A quadcopter's power switch sits under its rear roof, and this panel must fill the roof's opening and work the switch at a thumb's press anywhere near the power symbol. In mm, with x sideways, y rearward from the rotors' middle and z up from the floor: the opening runs from y 15.8 to 54.1 and narrows from 19.6 to 16.5, in a crowned roof that falls from z 46 to 37; a bridge 0.9 thick spans its front with its upper face at z 40.4, ends at y 21.3 and has 1.6 holes at (±5.5, 18.6). The switch's button is at (0, 32.5), top at z 31.9, and moves 0.2 at 1.5 N; it must not carry a hard thumb, so the frame offers pads at (±6, 46), z 28.8. A battery tab 6.2 wide comes up through the tail from y 49.1, and 100,000 panels are needed a year.

Bending replaces a separate button and spring. The panel is ABS, moulded 0.9 mm thick to the roof's own curve, screwed down at the front and free behind y 21.5.

A plunger hangs over the switch with 0.4 mm of air, so a warped panel doesn't hold it down. The panel bends along its length, so closing that gap and the 0.2 mm of travel, 11 mm from the bending line, tilts it there by 1.5 × 0.6 / 11 = 0.082, or 4.7°. Two posts further back, at y 46.4, drop 0.6 + 13.9 × 0.082 = 1.74 mm by then, so they start 2 mm above the frame's pads. From 1.4 mm they would land too early, with the plunger only 0.48 mm down.

The rear posts catch a thumb further back, but alone they wouldn't spare the switch. A thumb on the symbol is right above the plunger, so once the switch bottoms, a harder push would go straight into it. Two more posts, 1.6 mm across, therefore stand beside the plunger at (±3.5, 32.5). They end at z 30.9, 0.6 mm above the switch's board, whose designer is asked to keep both its faces bare there; the mould is then deepened until they land just after the click. The board is only 0.8 mm thick and at this end rests on just two bosses, at (±9.3, 35), so a hard thumb would bend it and strain its solder joints. The frame's designer is therefore asked for a prop under each of these posts: a rib 0.9 mm thick at x ±3.5, from the frame's cross wall at y 35 forward to y 31, with its top at the board's underside, z 29.5.

The power symbol is sunk 0.25 mm, and a pad beneath keeps the wall whole there. Two bosses with 1.1 mm pilots take the screws from below, out of sight. The tail is notched round the battery tab with 0.5 mm to spare, and the rear edge stops short at y 53.4 to leave room for the mould's gate.

CAD program (FreeCAD, mm):

```python
"""Button panel."""

import math

import FreeCAD as App
import Part
from FreeCAD import Vector

WALL = 0.9
DRAFT = 0.7
GATE_ROOM = 0.5  # the gap in front of a face that carries a gate's vestige
BELLY_TOP, SPLIT, CHEEK_SEAM = 22.2, 28.8, 37
BODY = [
    (-68, 51.9, 11.5, 50.9, 14.2, 47.4, 14.8),
    (-54, 53.4, 11.5, 52.2, 14.2, 48.4, 14.8),
    (-40, 53.7, 11.7, 52.1, 14.1, 46.6, 14.6),
    (-26, 53.1, 11.8, 51.2, 14.3, 42.6, 14.8),
    (-12, 51.6, 11.9, 49.6, 15.1, 39.2, 16.2),
    (2, 49.2, 11.8, 47.2, 15.4, 37.4, 16.6),
    (16, 45.9, 11.6, 44.2, 14.8, 36.2, 15.7),
    (30, 42.6, 11.2, 41.1, 14.0, 34.4, 14.6),
    (44, 39.2, 10.7, 37.9, 14.0, 32.8, 14.6),
    (58, 35.5, 10.2, 34.4, 14.0, 31.2, 14.7),
]
CREASE_BLEND, SHOULDER_BLEND = 1.1, 1.9
TAIL = 56.5
GROOVE_DEPTH = 0.25
DECK_FRONT = 16
DECK_REAR = 53.9
DECK_HALF = (9.6, 8.05)
DECK_END = DECK_REAR - GATE_ROOM  # the panel is gated at its rear edge
DECK_SCREWS = [(x, 18.6) for x in (-5.5, 5.5)]
DECK_SEAT = 40.4
PLUNGER_GAP = 0.4
DECK_STOP = 2  # the bent panel drops 1.74 here as the switch bottoms
STOP_X = 3.5  # posts beside the plunger, clear of the switch
POWER_Y, POWER_D = 32.5, 5.6
TAB_HALF = 3.2
TAB_FRONT = 49
TAB_REAR = 55
PILOT = 1.1
BOSS_D = 3.2
SHORT_SCREW = 4
LATCH_Y = 46.6
BOARD_Z = 29.5
BOARD_THICK = 0.8
BOARD_TOP = BOARD_Z + BOARD_THICK
SWITCH_HEIGHT = 1.6
SWITCH_TRAVEL = 0.2
RAIL_X = 6


def slope(angle):
    return math.tan(math.radians(angle))


def box(x, y, z):
    """A block between two values on each axis."""
    return Part.makeBox(x[1] - x[0], y[1] - y[0], z[1] - z[0], Vector(x[0], y[0], z[0]))


def rib(x, y, root, tip, draft=DRAFT):
    """An upright block that has the sizes x and y at its tip, and grows toward its root."""
    wires = []
    for more, z in ((abs(tip - root) * slope(draft), root), (0, tip)):
        x0, x1, y0, y1 = x[0] - more, x[1] + more, y[0] - more, y[1] + more
        corners = [(x0, y0), (x1, y0), (x1, y1), (x0, y1), (x0, y0)]
        wires.append(Part.makePolygon([Vector(px, py, z) for px, py in corners]))
    return Part.makeLoft(wires, True, True)


def post(at, d, root, tip):
    """A hanging round that is d across at its tip, and grows toward its root."""
    height = root - tip
    return Part.makeCone(d / 2, d / 2 + height * slope(DRAFT), height, Vector(at[0], at[1], tip))


def bore(at, d, mouth, floor, lead=0.2):
    """An upright hole with a lead-in at its mouth."""
    r = d / 2
    cone = Part.makeCone(r + lead, r, lead, Vector(at[0], at[1], mouth))
    return cone.fuse(Part.makeCylinder(r, floor - mouth - lead, Vector(at[0], at[1], mouth + lead)))


def inset(points, depth):
    """An anticlockwise polygon with every side moved inward."""
    points, out = [Vector(x, y, 0) for x, y in points], []
    for k, here in enumerate(points):
        a = (here - points[k - 1]).normalize()
        b = (points[(k + 1) % len(points)] - here).normalize()
        out.append(here + Vector(-a.y - b.y, a.x + b.x, 0) * (depth / (1 + a.dot(b))))
    return out


def blended(points, blends):
    """A polygon with blended corners; a blend of None takes all that its neighbours leave."""
    edges, ends = [], []
    for k, here in enumerate(points):
        before, after = points[k - 1] - here, points[(k + 1) % len(points)] - here
        blend = before.Length - blends[k - 1] if blends[k] is None else blends[k]
        ends.append((here + before.normalize() * blend, here + after.normalize() * blend))
    for k, (start, end) in enumerate(ends):
        if (start - ends[k - 1][1]).Length > 1e-6:
            edges.append(Part.makeLine(ends[k - 1][1], start))
        if (end - start).Length > 1e-6:
            curve = Part.BezierCurve()
            curve.setPoles([start, points[k], end])
            edges.append(curve.toShape())
    return Part.Wire(edges)


def eased(rows, steps=3):
    """More rows between evenly spaced ones, on curves that never overshoot them."""
    rates = [[b - a for a, b in zip(*pair)] for pair in zip(rows, rows[1:])]
    slopes = [rates[0], *([2 * p * q / (p + q) if p * q > 0 else 0 for p, q in zip(*pair)] for pair in zip(rates, rates[1:])), rates[-1]]
    cubic = lambda t, a, b, p, q: (1 - t) ** 2 * ((1 + 2 * t) * a + t * p) + t * t * ((3 - 2 * t) * b + (t - 1) * q)
    return [[cubic(i / steps, *v) for v in zip(rows[k], rows[k + 1], slopes[k], slopes[k + 1])] for k in range(len(rates)) for i in range(steps)] + [rows[-1]]


def spine(depth=0.0):
    sections = []
    for y, crown, crease_x, crease_z, shoulder_x, shoulder_z, half in eased(BODY):
        foot = (half + (half - shoulder_x) * (SPLIT - BELLY_TOP) / (shoulder_z - SPLIT), BELLY_TOP - depth)
        left = [foot, (shoulder_x, shoulder_z), (crease_x, crease_z)]
        outline = inset([*left, (0, 2 * crown - crease_z), *((-x, z) for x, z in reversed(left))], depth)
        blends = [0, SHOULDER_BLEND - depth / 2, CREASE_BLEND - depth / 2]
        sections.append(blended([Vector(p.x, y, p.y) for p in outline], [*blends, None, *reversed(blends)]))
    return Part.makeLoft(sections, True, False, False, 8)


def deck_plan():
    """The outline of the rear deck, as an upright prism."""
    left = [(DECK_HALF[0], DECK_FRONT), (DECK_HALF[1], DECK_REAR)]
    corners = [*left, *((-x, y) for x, y in reversed(left))]
    radius, height = 1.5, 17
    centre = inset(corners, radius)[0]
    lean = math.atan2(DECK_HALF[0] - DECK_HALF[1], DECK_REAR - DECK_FRONT)
    wires = []
    for depth, z in ((0, SPLIT + 20), (height * slope(DRAFT), SPLIT + 20 - height)):
        r = radius - depth
        side = [centre + Vector(math.cos(a), math.sin(a), 0) * r for a in (-math.pi / 2, (lean - math.pi / 2) / 2, lean)]
        side.append(inset(corners, depth)[1])
        a, b, c, d = [Vector(p.x, p.y, z) for p in side]
        e, f, g, h = [Vector(-p.x, p.y, z) for p in reversed(side)]
        wires.append(Part.Wire([
            Part.Arc(a, b, c).toShape(),
            Part.makeLine(c, d),
            Part.makeLine(d, e),
            Part.makeLine(e, f),
            Part.Arc(f, g, h).toShape(),
            Part.makeLine(h, a),
        ]))
    return Part.makeLoft(wires, True, True)


def tab_plan(grow, low, high, draft=DRAFT):
    """The battery's tab as an upright post with round corners."""
    tab = rib((-TAB_HALF - grow, TAB_HALF + grow), (TAB_FRONT - grow, TAB_REAR + grow), low, high, draft)
    corners = [e for e in tab.Edges if e.Length > abs(high - low) - 0.1 and e.CenterOfMass.y < TAB_FRONT + 2]
    return tab.makeFillet(max(1 + grow, 0.3), corners)


def power_symbol():
    """A broken ring with a bar in its gap, as an upright prism."""
    height, middle = 20, POWER_Y - POWER_D / 2 + 0.9
    base = Vector(0, POWER_Y, SPLIT)
    ring = Part.makeCylinder(POWER_D / 2, height, base).cut(Part.makeCylinder(POWER_D / 2 - 0.6, height, base))
    ring = ring.cut(box((-1.2, 1.2), (middle - 1.5, middle + 1.5), (SPLIT - 1, SPLIT + height + 1)))
    r, low, high = 0.3, middle - 1.2, middle + 1.2
    slot = Part.Wire([
        Part.makeLine(Vector(r, low, SPLIT), Vector(r, high, SPLIT)),
        Part.Arc(Vector(r, high, SPLIT), Vector(0, high + r, SPLIT), Vector(-r, high, SPLIT)).toShape(),
        Part.makeLine(Vector(-r, high, SPLIT), Vector(-r, low, SPLIT)),
        Part.Arc(Vector(-r, low, SPLIT), Vector(0, low - r, SPLIT), Vector(r, low, SPLIT)).toShape(),
    ])
    return ring.fuse(Part.Face(slot).extrude(Vector(0, 0, height)))


def make_button_panel():
    panel = spine().common(deck_plan()).cut(spine(WALL))
    panel = panel.cut(tab_plan(0.4, SPLIT, 40, 0.1))
    panel = panel.cut(box((-20, 20), (DECK_END, TAIL), (SPLIT, 50)))
    # the power symbol is moulded in; a pad under it keeps the wall's thickness
    core = spine(WALL / 2)
    pad = post((0, POWER_Y), POWER_D + 2 * WALL, 48, CHEEK_SEAM).common(core).cut(spine(WALL + GROOVE_DEPTH))
    panel = panel.fuse(pad).removeSplitter()
    panel = panel.cut(power_symbol().cut(spine(GROOVE_DEPTH)))
    # plunger, two posts beside it that land on the board as the switch bottoms, two above the frame's pads, and screw bosses
    posts = [post((0, POWER_Y), 1.8, 48, BOARD_TOP + SWITCH_HEIGHT + PLUNGER_GAP)]
    for side in (-1, 1):
        posts.append(post((side * STOP_X, POWER_Y), 1.6, 48, BOARD_TOP + PLUNGER_GAP + SWITCH_TRAVEL))
        posts.append(post((side * RAIL_X, LATCH_Y - 0.2), 1.6, 42, SPLIT + DECK_STOP))
    for at in DECK_SCREWS:
        posts.append(post(at, BOSS_D - 0.2, 48, DECK_SEAT))
    for p in posts:
        panel = panel.fuse(p.common(core))
    panel = panel.removeSplitter()
    for at in DECK_SCREWS:
        panel = panel.cut(bore(at, PILOT, DECK_SEAT, DECK_SEAT - WALL + SHORT_SCREW + 0.4))
    return panel.removeSplitter()


result = make_button_panel()
Part.show(result)
```
